- Middle stage of a toy gearbox: slows the drive by 4, then passes it on at 30:16.
- Idles on a 2 mm square steel rod with rounded corners, 2.4 mm across them. The rod turns at 200 rpm, the gear at about 770. Greased.
- Heights from the case's seam. A collar on the rod ends at −3.3 and a hub face stands at +5.2; both turn with the rod.
- Input: 9-tooth pinion, module 0.5, 20°, shift +0.55, tip 5.9 mm, at 11.5 mm centres, from −3.3 to +1.
- Output: 30-tooth wheel, shift −0.3, tip 15.85 mm, on that same second axis, from 3.3 to 5.0.
- Also on the second axis: a 15.6 mm disc whose top can rise to −1.8.
- Stall torque 22 mN m.
- Needed: 1,000,000 a year.

The ratios give 36 teeth on the wheel and 16 on the pinion. One acetal moulding holds both in line and slides on the rod without a bush.

The wheel is 1.7 mm wide and lies from −1.1 to +0.6. That clears the disc below and stays within the driving pinion's length. The 16-tooth pinion runs on to 5.0, level with the top of the wheel it drives. At stall its teeth carry 22 N mm / 4 mm = 5.5 N.

A 5 mm hub reaches down to −3.1. With the pinion's end it leaves 0.2 mm of play at each side and makes the bore 8.1 mm long, which steadies a wheel 19.2 mm across. The bore is 2.48 mm, 0.08 over the rod's corners.

The gates stand in three wells in the pinion's end, the thickest wall. Their pips stay below the face that meets the hub.

The model, in CadQuery:

```python
"""First gear."""

from math import acos, cos, pi, radians, sin, tan
import cadquery as cq

DRAFT, POCKET_DRAFT = 0.6, 10
ROOT_BLEND = 0.3
RUN_PLAY = 0.08  # gears on steel
IDLER_END_PLAY = 0.2
LEAD_IN = 0.3
MODULE, PRESSURE_ANGLE = 0.5, 20
BACKLASH, ROOT_ROUND = 0.1, 0.15
FIRST_WHEEL = (36, -0.05, 19.2, 16.7)
FIRST_PINION = (16, 0.3, 9.4, 6.85)
COLLAR_TOP_Z = -3.3
FIRST_WHEEL_Z, FIRST_TOP_Z = -1.1, 5
WHEEL_FACE = 1.7
ROD_HUB_D = 5
GATES, GATE_D, GATE_PIP, WELL_D, WELL_DEPTH = 3, 0.6, 0.25, 1.4, 0.4
FIRST_GATE_R = 2.4
ROD_DIAGONAL = 2.4


def slope(angle):
    return tan(radians(angle))


def polar(r, angle):
    return r * cos(angle), r * sin(angle)


def taper_pin(d, start, end, draft=DRAFT, flare=0):
    """A round boss or core pin on the Z axis: d across at start, thinner toward end. A flare at start blends a boss or leads into a hole."""
    way = 1 if end > start else -1
    root = [(d / 2 + flare, start), (d / 2, start + way * flare)] if flare else [(d / 2, start)]
    tip = (d / 2 - (abs(end - start) - flare) * slope(draft), end)
    return (
        cq.Workplane("XZ")
        .polyline([(0, start), *root, tip, (0, end)])
        .close()
        .revolve(360, (0, 0, 0), (0, 1, 0))
    )


def involute(angle):
    return tan(angle) - angle


def half_tooth(gear, r):
    """Half the angle that a tooth takes up at radius r; each gear of a pair gives half the backlash."""
    teeth, shift, *_ = gear
    base_r = MODULE * teeth / 2 * cos(radians(PRESSURE_ANGLE))
    thickness = MODULE * (pi / 2 + 2 * shift * slope(PRESSURE_ANGLE)) - BACKLASH / 2
    return thickness / (MODULE * teeth) + involute(radians(PRESSURE_ANGLE)) - involute(acos(min(base_r / r, 1)))


def gear_outline(gear, z):
    """Involute spur gear with round roots and a tooth on +X."""
    teeth, _, tip_d, root_d = gear
    root_r = root_d / 2
    foot_r = root_r + ROOT_ROUND
    flank_r = max(MODULE * teeth / 2 * cos(radians(PRESSURE_ANGLE)), foot_r)
    radii = [flank_r + (tip_d / 2 - flank_r) * (k / 4) ** 1.5 for k in range(5)]
    foot, pitch = half_tooth(gear, foot_r), 2 * pi / teeth
    outline = cq.Workplane("XY", origin=(0, 0, z)).moveTo(*polar(foot_r, -foot))
    for k in range(teeth):
        mid = k * pitch
        rising = [polar(r, mid - half_tooth(gear, r)) for r in radii]
        falling = [polar(r, mid + half_tooth(gear, r)) for r in reversed(radii)]
        if flank_r > foot_r:
            outline = outline.lineTo(*rising[0])
        outline = (
            outline.spline(rising[1:], includeCurrent=True)
            .threePointArc(polar(tip_d / 2, mid), falling[0])
            .spline(falling[1:], includeCurrent=True)
        )
        if flank_r > foot_r:
            outline = outline.lineTo(*polar(foot_r, mid + foot))
        outline = outline.threePointArc(polar(root_r, mid + pitch / 2), polar(foot_r, mid + pitch - foot))
    return outline.close()


def running_bore(d, foot, top):
    """A bore with a lead-in at the end that goes on first."""
    return taper_pin(d + RUN_PLAY, foot, top, 0, LEAD_IN)


def gate_places(r):
    return [polar(r, pi / 2 + 2 * pi * k / GATES) for k in range(GATES)]


def gate_well(face_z, way):
    """A well in a face that looks up (way = 1) or down (-1), with the pip that its gate leaves."""
    floor_z = face_z - way * WELL_DEPTH
    pip = taper_pin(GATE_D, floor_z, floor_z + way * GATE_PIP, 0)
    return taper_pin(WELL_D, face_z, floor_z, POCKET_DRAFT).cut(pip)


def wheel_and_pinion(wheel, pinion, wheel_z, top_z):
    pinion_z = wheel_z + WHEEL_FACE
    return (
        gear_outline(wheel, wheel_z)
        .extrude(WHEEL_FACE)
        .union(gear_outline(pinion, pinion_z).extrude(top_z - pinion_z))
    )


hub_z = COLLAR_TOP_Z + IDLER_END_PLAY
gear = (
    wheel_and_pinion(FIRST_WHEEL, FIRST_PINION, FIRST_WHEEL_Z, FIRST_TOP_Z)
    .union(taper_pin(ROD_HUB_D, FIRST_WHEEL_Z, hub_z, flare=ROOT_BLEND))
    .cut(running_bore(ROD_DIAGONAL, hub_z, FIRST_TOP_Z))
)
well = gate_well(FIRST_TOP_Z, 1)
for x, y in gate_places(FIRST_GATE_R):
    gear = gear.cut(well.translate((x, y, 0)))

result = gear
```
